Needed: the fixed half of a folding joint in a drone's arm. The arm's axis is x, z points up, and x = 0 is level with the fold pin.

- Inner arm: enters from −x and ends at x −7. Round, 41 mm, with four flats 38 mm across; tapped M3 on every flat at x −56 and −27.
- Fold pin: an upright M5 × 65 bolt at y +28. The moving half is 40.2 mm high there, swings 113° toward +y, and stops against this part at x −3 when open.
- Carbon tube: 40 mm, from x 0 outward.
- Locking sleeve: thread 50 × 4 mm from x 9 to 34, then a cone from radius 23.4 to 21.6 mm between x 35 and 48. This part offers the −y half of both.
- Transport clip: turns on an upright M4 screw at y −33 and straddles this part, which fills z ±12 there.
- A 31 mm cable way.
- Load: 150 N upward at x 446, when locked.
- 24,000 a year, outdoors.

One piece has to offer a socket, a hinge, half a thread and a pivot. Injection moulding gives them all in one shot, and PA6-GF30 is stiff enough and bears fertiliser. The mould parts on the arm's axis, so the half thread needs no unscrewing core.

The locked joint carries 150 × 0.446 = 67 N m. A 59 mm socket passes it to the arm through four narrow lands on the flats, so the eight screws chiefly hold the arm in. The rest of the socket has draft.

Two ears hold the pin above and below the moving half, with 0.2 mm of play a side. They are 7.7 mm thick and cored 4.7 mm deep, which leaves ribs and a 3 mm skin where a solid ear would sink. Over the web that joins the ears the skin is only about 1.2 mm as drawn, because the web's outermost cells reach z ±22.2; they must end at z ±20.3 before the mould is cut, which leaves 3 mm there too. The open side lets the other half swing out. The clip's knuckle stands opposite the pin, 24 mm high and cored as well.

CAD program (CadQuery, mm):

```python
"""Hinge body."""

import math
import cadquery as cq

DRAFT = 1.0  # mouldings
DEEP_DRAFT = 0.6  # the socket
THREAD_PITCH, THREAD_DEPTH, THREAD_ANGLE, THREAD_START = 4, 1, 60, 18  # the lock's coarse thread
FOLD_Y = 28
PROFILE_D = 41
PROFILE_AF = 38
SOCKET_PLAY, CABLE_WAY = 0.1, 31
HINGE_MOUTH, HINGE_STOP, BUTT = -66, -7, -3
HINGE_SCREWS, HINGE_PAD = (-56, -27), 24
EAR_IN = 20.3
EAR_OUT = 28
EAR_HOLE = 5.25
THREAD_D, THREAD_FROM, THREAD_TO, LOCK_START = 50, 9, 34, 12.2
CONE_FROM, CONE_TO, CONE_R0, CONE_R1 = 35, 48, 23.4, 21.6
CLIP_Y = -33
CLIP_KNUCKLE = 12
TUBE_D = 40


def tan(degrees):
    return math.tan(math.radians(degrees))


def oblong(x0, x1, y0, y1):
    return [(x0, y0), (x1, y0), (x1, y1), (x0, y1)]


def prism(points, z0, z1, taper=0):
    """Extrudes an outline from z0 to z1; its sides lean in by taper on the way."""
    return cq.Workplane("XY", origin=(0, 0, z0)).polyline(points).close().extrude(z1 - z0, taper=taper)


def turned(profile):
    """Revolves a profile of (r, x) about the x axis."""
    return cq.Workplane("XY").polyline([(x, r) for r, x in profile]).close().revolve(360, (0, 0, 0), (1, 0, 0))


def cone(d, length, taper, at, direction):
    """A drafted round, d across where it starts."""
    return cq.Solid.makeCone(d / 2, d / 2 - length * tan(taper), length, cq.Vector(*at), cq.Vector(*direction))


def at_screws(solid):
    """Copies of a solid on the z axis, at each hinge screw."""
    return [solid.translate(cq.Vector(x, 0, HINGE_PAD)).rotate(cq.Vector(0, 0, 0), cq.Vector(1, 0, 0), angle)
            for angle in (0, 90, 180, 270) for x in HINGE_SCREWS]


def outer_thread(d, start, turns, depth=THREAD_DEPTH):
    """Right-hand turns about x of a trapezoid that reaches from one radius to another."""
    root, tip, half_tip = d / 2 - depth - 0.4, d / 2, 0.4
    half = half_tip + (tip - root) * tan(THREAD_ANGLE / 2)
    path = cq.Wire.makeHelix(THREAD_PITCH, THREAD_PITCH, tip, cq.Vector(0, 0, start))
    turn = (
        cq.Workplane("XZ")
        .polyline([(root, start - half), (tip, start - half_tip), (tip, start + half_tip), (root, start + half)])
        .close()
        .sweep(path, isFrenet=True)
        .rotate((0, 0, 0), (0, 0, 1), THREAD_START)
    )
    return [turn.translate((0, 0, k * THREAD_PITCH)).rotate((0, 0, 0), (0, 1, 0), 90).val() for k in range(turns)]


def socket_room(floor, mouth):
    """A socket for the arm profile along x: drafted all round but for four narrow lands that bear on the flats."""
    depth = floor - mouth
    grow = SOCKET_PLAY + depth * tan(DEEP_DRAFT)
    across = PROFILE_AF + 2 * grow + 0.2
    room = (
        cq.Workplane("YZ", origin=(mouth, 0, 0))
        .rect(across, across)
        .extrude(depth, taper=DEEP_DRAFT)
        .intersect(cq.Workplane(obj=cone(PROFILE_D + 2 * grow, depth, DEEP_DRAFT, (mouth, 0, 0), (1, 0, 0))))
    )
    flat = PROFILE_AF / 2 + SOCKET_PLAY
    land = (
        cq.Workplane("YZ", origin=(mouth, 0, 0))
        .polyline([(2, flat), (8, flat + 3), (-8, flat + 3), (-2, flat)])
        .close()
        .extrude(depth)
    )
    for angle in (0, 90, 180, 270):
        room = room.cut(land.rotate((0, 0, 0), (1, 0, 0), angle))
    return room.union(cone(2 * flat + 1.6, 2, 30, (mouth, 0, 0), (1, 0, 0)))  # lead-in


# Half of the lock's thread and cone
inside, root = TUBE_D / 2 + 0.05, THREAD_D / 2 - THREAD_DEPTH - 0.2
shell = turned([(inside, THREAD_FROM - 0.6), (root, THREAD_FROM - 0.6), (root, THREAD_TO),
                (CONE_R0, CONE_FROM), (CONE_R1, CONE_TO), (inside, CONE_TO)])
half_shell = (
    cq.Workplane(obj=shell.val().fuse(*outer_thread(THREAD_D, LOCK_START, 5)))
    .cut(prism(oblong(0, CONE_TO + 1, -0.3, 40), -40, 40))
)

ear = (
    cq.Sketch()
    .polygon([(-22, 6), (-6, -4), (8, -4), (8, 36), (-22, 35), (-22, 6)])
    .vertices(cq.selectors.NearestToPointSelector((-22, 35, 0)))
    .fillet(3)
    .reset()
    .vertices(cq.selectors.NearestToPointSelector((8, 36, 0)))
    .fillet(7.5)
    .reset()
)
knuckle = (
    cq.Sketch()
    .polygon([(-6, -20), (-6, CLIP_Y - 6), (6, CLIP_Y - 6), (6, -20), (-6, -20)])
    .vertices("<Y")
    .fillet(5.9)
    .reset()
)

hinge = (
    turned([(0, HINGE_MOUTH), (24.6, HINGE_MOUTH), (24.6, HINGE_MOUTH + 2.5), (23.4, HINGE_MOUTH + 4),
            (23.4, -12), (24.6, -10), (24.6, THREAD_FROM), (0, THREAD_FROM)])
    .faces("<X")
    .edges()
    .fillet(0.8)
    .union(cq.Workplane("XY").placeSketch(ear).extrude(EAR_OUT, both=True, taper=DRAFT))
    .union(cq.Workplane("XY").placeSketch(knuckle).extrude(CLIP_KNUCKLE, both=True, taper=DRAFT))
    .union(half_shell)
)
for pad in at_screws(cone(8, 3, -12, (0, 0, 0), (0, 0, -1))):
    hinge = hinge.union(pad)
# round pad between the top screws
hinge = hinge.union(cone(15, HINGE_PAD - 0.4 - 20, -3, (sum(HINGE_SCREWS) / 2, 0, HINGE_PAD - 0.4), (0, 0, -1)))

hinge = (
    hinge.cut(socket_room(HINGE_STOP, HINGE_MOUTH))
    .cut(turned([(0, HINGE_STOP), (CABLE_WAY / 2 + 0.1, HINGE_STOP), (CABLE_WAY / 2, BUTT),
                 (TUBE_D / 2 + 0.15, BUTT), (TUBE_D / 2 + 0.15, THREAD_FROM), (0, THREAD_FROM)]))
    # the moving half swings out between the ears
    .cut(prism([(BUTT, 0), (8, 0), (9, 40), (-8.4, 40), (-8, 21), (BUTT, 19.5)], -EAR_IN, EAR_IN))
    .cut(prism(oblong(8, 12, -0.3, 40), -40, 40))
)

# Coring: a fan in each ear, and a grid in the web between them
fan = [
    [(-19.5, 32.5), (-19.5, 24.5), (-7, 28), (-7, 32.5)],
    [(-19.5, 22.5), (-19.5, 12), (-5.5, 23.5), (-6.8, 26)],
    [(-18, 10.5), (-10, 5), (-1.5, 21.3), (-4, 22.2)],
    [(-8, 4.5), (5, 4.5), (5, 21.5), (0.6, 21)],
    [(-11, 2.8), (-5, -2), (5, -2), (5, 2.8)],
]
for cell in fan:
    for way in (1, -1):
        hinge = hinge.cut(prism(cell, way * EAR_OUT, way * (EAR_OUT - 4.7), DRAFT))
for z0, z1, floor in ((0.8, 7.5, 23.5), (9, 15, 21.3), (16.5, 22.2, 16.3)):
    hinge = hinge.cut(
        cq.Workplane("XZ", origin=(0, 37, 0))
        .pushPoints([(x + 2.2, way * (z0 + z1) / 2) for x in (-20, -14.2) for way in (1, -1)])
        .rect(4.4, z1 - z0)
        .extrude(37 - floor, taper=DRAFT)
    )

for way in (1, -1):
    hinge = hinge.cut(prism(oblong(-3.2, 3.2, CLIP_Y + 4.2, -23.6), way * CLIP_KNUCKLE, way * 1.2, DRAFT))
    hinge = hinge.cut(cone(3.6, EAR_OUT - 4 - 19.5, DRAFT, (-7.6, 14.2, way * (EAR_OUT - 4)), (0, 0, -way)))
hinge = (
    hinge.cut(cq.Workplane("XY").center(0, FOLD_Y).circle(EAR_HOLE / 2).extrude(EAR_OUT, both=True))
    .cut(cq.Workplane("XY").center(0, CLIP_Y).circle(4.2 / 2).extrude(CLIP_KNUCKLE, both=True))
)
for hole in at_screws(cq.Solid.makeCylinder(3.4 / 2, 7, cq.Vector(0, 0, 0), cq.Vector(0, 0, -1))):
    hinge = hinge.cut(hole)

result = hinge
```
